This is the front member of the frame inside a chest's hollow top. It lies between two skins 22 mm apart and runs the full 886 mm of the panel; a decorative strip is glued along its front edge, and cross pieces butt against its back. Below its middle stands a divider, whose two 6 mm dowels rise through the lower skin and 12 mm into this part, 29 and 51 mm behind the front edge. Other dowels from the chest's sides need the space from 85 mm back. The top spans 850 mm between the sides and carries 30 kg, half of it on this member. Two people carry the chest, so it should be light. We build 2,000 a year.

Taken without help from the skins or divider, the member sees 150 N in the middle of 850 mm. In cedar, 60 mm wide and 22 mm thick, that gives 150 × 850 / 4 / 4,840 = 6.6 N/mm², or about 8 at the dowel holes. That is low even for this light softwood, and cedar keeps the mass down.

The thickness is the gap between the skins, and the length is that of the panel. The width of 60 mm leaves 6 mm of wood behind the rear dowel hole and stays clear of the side dowels.

Two 6 mm holes are bored 12 mm deep from below, at mid-length. They stop 10 mm short of the upper face, so nothing can show through the top skin. The piece is crosscut from planed strip and then bored in a jig. Its square front edge is a long-grain glue face for the decorative strip.

The part in FreeCAD (millimetres):

```python
"""Top front rail."""

import FreeCAD as App
import Part
from FreeCAD import Vector

WIDTH = 900
TOP_T, TOP_NOSE = 28, 6
EDGING_T = 7
FRONT_T = 18
SKIN = 3
TOP_RAIL_W = 60
DOWEL = 6
DOWEL_L = 30
RAIL_DOWELS = (12, 34)
TOP_W, TOP_Y, TOP_CORE = WIDTH - 2 * EDGING_T, EDGING_T - TOP_NOSE, TOP_T - 2 * SKIN
DOWEL_HOLE = DOWEL_L / 2  # a dowel is first glued into a blind hole, so half of it stands out
FRONT_DOWEL_Y = [FRONT_T + d for d in RAIL_DOWELS]

rail = Part.makeBox(TOP_W, TOP_RAIL_W, TOP_CORE, Vector(-TOP_W / 2, 0, 0))
holes = [
    Part.makeCylinder(DOWEL / 2, DOWEL_HOLE - SKIN, Vector(0, y - TOP_Y, 0))
    for y in FRONT_DOWEL_Y
]
rail = rail.cut(holes)

result = rail
Part.show(result)
```
